This plate joins a tracked robot's deck to its left drive and sprung wheels; 2,000 are needed a year, for dry indoor use. Its outer face lies 49 mm from the robot's midplane, and the deck's underside is 89 mm above the floor, with M3 screws 35 mm from the midplane at y = ±32 and ±64 (y rearward from the middle). At height 56 a gearmotor sits at y = -112 (7 mm boss, two M3 screws 17 mm apart vertically, 0.72 N m) and an idler on a 7 mm pilot slides lengthwise about y = 112; four arms turn on M4 screws at height 42.5, y = -86.5, -41.5, 3.5 and 48.5, each with a 4 mm stop dowel 9.5 mm above its pivot that swings 20 degrees forward, an M3 spring anchor (38 N) 27 mm behind and 26 mm above, and a 7 mm axle screw head in the plate's plane, 21 mm behind and 18.2 mm below, that swings upward.

The plate needs accurate holes in one plane and a flange at right angles, so it is laser-cut from 2 mm aluminium 5052 and folded once. This alloy takes the 2 mm inside radius without cracking. The flange is 154 mm long, enough for the outer deck screws at ±64 mm.

Both ends have the same 20 x 7.2 mm slot. At the front it sets the height of the motor's boss, and two screws take the torque at 720 / 17 = 42 N each. At the rear it lets the idler slide 13 mm in all.

Curved slots stop the arms at both ends of their swing. They are 4.8 mm wide, so the dowels touch only the ends.

The lower edge lies at height 43 between the pivots, because the axle screw heads rise to about 36 there. Lobes reach down to 35 round the pivots to support them. The spring anchors screw into threads in the plate.

The model, in CadQuery:

```python
"""Left side plate."""

import math
import cadquery as cq

SHEET = 2  # deck, side plates, arms and discs
M3_HOLE = 3.2
M4_HOLE = 4.3
PLATE_X = 47  # inner face of a side plate
AXIS_Y, AXIS_Z = 112, 56  # motor axes
DECK_Z = 89  # underside
PLATE_TOP, PLATE_EDGE = 77, 43  # upper and lower edge
NOSE = [(104, 32.5), (126.5, 44.5), (126.5, 66), (118, PLATE_TOP)]
NOSE_R = 10
FLANGE_L, FLANGE_X, BEND_R = 154, 26, 2
FLANGE_SCREWS = [(35, y) for y in (-64, -32, 32, 64)]
LOBE_TOP, LOBE_FOOT, LOBE_DROP = 11.5, 6.5, 7.5  # half widths and depth of the lobe round a pivot
SLOT_W, SLOT_L = 7.2, 20  # takes the motor's boss or the pilot of the idler's spacer
NOSE_HOLES = [(0, 15.5), (0, -15.5), (7, 11.4), (7, -11.4)]  # spare, for other motors
SPARE_PLATE_HOLES = [(45 * k, 58) for k in range(-2, 3)]
SPARE_FLANGE_HOLE = (30, -53)
PIVOTS = [-86.5 + 45 * k for k in range(4)]
PIVOT_Z = 42.5
ARM_EYE = (1, 16.5)
ARM_RISE = 20  # lifts a wheel by 8.3, so that the arms stop before the line heads can reach the floor
STOP_R = 9.5
STOP_D = 4
STOP_PLAY = 0.8  # the dowel clears the slot's sides wherever the bush is clamped on its screw
ANCHOR = (27, 26)
ANCHOR_D = 3
MOTOR_HOLES = 17


def polar(radius, angle, centre=(0, 0)):
    return centre[0] + radius * math.cos(math.radians(angle)), centre[1] + radius * math.sin(math.radians(angle))


def bearing_of(a, b):
    return math.degrees(math.atan2(b[1] - a[1], b[0] - a[0]))


def corners(body, points):
    return body.edges("|X").filter(lambda e: any(math.dist((e.Center().y, e.Center().z), p) < 0.01 for p in points))


ANCHORS = [(y + ANCHOR[0], PIVOT_Z + ANCHOR[1]) for y in PIVOTS]
BEND_Z = DECK_Z - SHEET - BEND_R  # where the wall ends and the bend begins
REAR_CORNER = (PIVOTS[-1] + LOBE_TOP + 3, PLATE_EDGE)
LEG_ANGLE = bearing_of((0, 0), ARM_EYE)


def upright_wall(anchors=ANCHORS):
    """The upright part of a side plate, in y and z."""
    lobes = [[(y - LOBE_TOP, PLATE_EDGE), (y - LOBE_FOOT, PIVOT_Z - LOBE_DROP), (y + LOBE_FOOT, PIVOT_Z - LOBE_DROP), (y + LOBE_TOP, PLATE_EDGE)] for y in PIVOTS]
    lobes[0][0] = (PIVOTS[0] - LOBE_FOOT - 2, PIVOT_Z - 5)
    front = [(-y, z) for y, z in reversed(NOSE)]
    steps = [(FLANGE_L / 2, PLATE_TOP), (-FLANGE_L / 2, PLATE_TOP)]
    outline = [*front, *[p for lobe in lobes for p in lobe], REAR_CORNER, *NOSE, steps[0], (FLANGE_L / 2, BEND_Z), (-FLANGE_L / 2, BEND_Z), steps[1]]

    wall = cq.Workplane("YZ", origin=(PLATE_X, 0, 0)).polyline(outline).close().extrude(SHEET)
    wall = corners(wall, front + NOSE).fillet(NOSE_R)
    wall = corners(wall, [p for lobe in lobes for p in lobe[1:3]] + steps).fillet(3)
    wall = corners(wall, [p for lobe in lobes for p in (lobe[0], lobe[3])]).fillet(1.5)

    wall = wall.pushPoints([(y, PIVOT_Z) for y in PIVOTS] + SPARE_PLATE_HOLES).circle(M4_HOLE / 2).cutBlind(SHEET)

    spare = math.degrees(STOP_PLAY / 2 / STOP_R)  # the slot's play is at its sides only
    start, end = LEG_ANGLE + spare, LEG_ANGLE + ARM_RISE - spare
    middle = (start + end) / 2
    half = (STOP_D + STOP_PLAY) / 2
    for y in PIVOTS:
        pivot = (y, PIVOT_Z)
        wall = (
            wall.moveTo(*polar(STOP_R + half, start, pivot))
            .threePointArc(polar(STOP_R + half, middle, pivot), polar(STOP_R + half, end, pivot))
            .threePointArc(polar(half, end + 90, polar(STOP_R, end, pivot)), polar(STOP_R - half, end, pivot))
            .threePointArc(polar(STOP_R - half, middle, pivot), polar(STOP_R - half, start, pivot))
            .threePointArc(polar(half, start - 90, polar(STOP_R, start, pivot)), polar(STOP_R + half, start, pivot))
            .close()
            .cutBlind(SHEET)
        )

    wall = wall.pushPoints(anchors).circle(ANCHOR_D / 2).cutBlind(SHEET)
    wall = wall.pushPoints([(-AXIS_Y, AXIS_Z), (AXIS_Y, AXIS_Z)]).slot2D(SLOT_L, SLOT_W).cutBlind(SHEET)
    motor_holes = [(0, MOTOR_HOLES / 2), (0, -MOTOR_HOLES / 2)]
    return (
        wall.pushPoints([(end * (AXIS_Y + y), AXIS_Z + z) for end in (1, -1) for y, z in motor_holes + NOSE_HOLES])
        .circle(M3_HOLE / 2)
        .cutBlind(SHEET)
    )


root = PLATE_X - BEND_R
outer = BEND_R + SHEET

bend = (
    cq.Workplane("XZ")
    .moveTo(root + outer, BEND_Z)
    .threePointArc(polar(outer, 45, (root, BEND_Z)), (root, BEND_Z + outer))
    .lineTo(root, BEND_Z + BEND_R)
    .threePointArc(polar(BEND_R, 45, (root, BEND_Z)), (root + BEND_R, BEND_Z))
    .close()
    .extrude(FLANGE_L / 2, both=True)
)

flange = (
    cq.Workplane("XY", origin=(0, 0, DECK_Z - SHEET))
    .moveTo((root + FLANGE_X) / 2, 0)
    .rect(root - FLANGE_X, FLANGE_L)
    .extrude(SHEET)
    .edges("|Z and <X")
    .fillet(4)
    .pushPoints(FLANGE_SCREWS + [SPARE_FLANGE_HOLE])
    .circle(M3_HOLE / 2)
    .cutBlind(SHEET)
)

result = upright_wall().union(bend).union(flange)
```
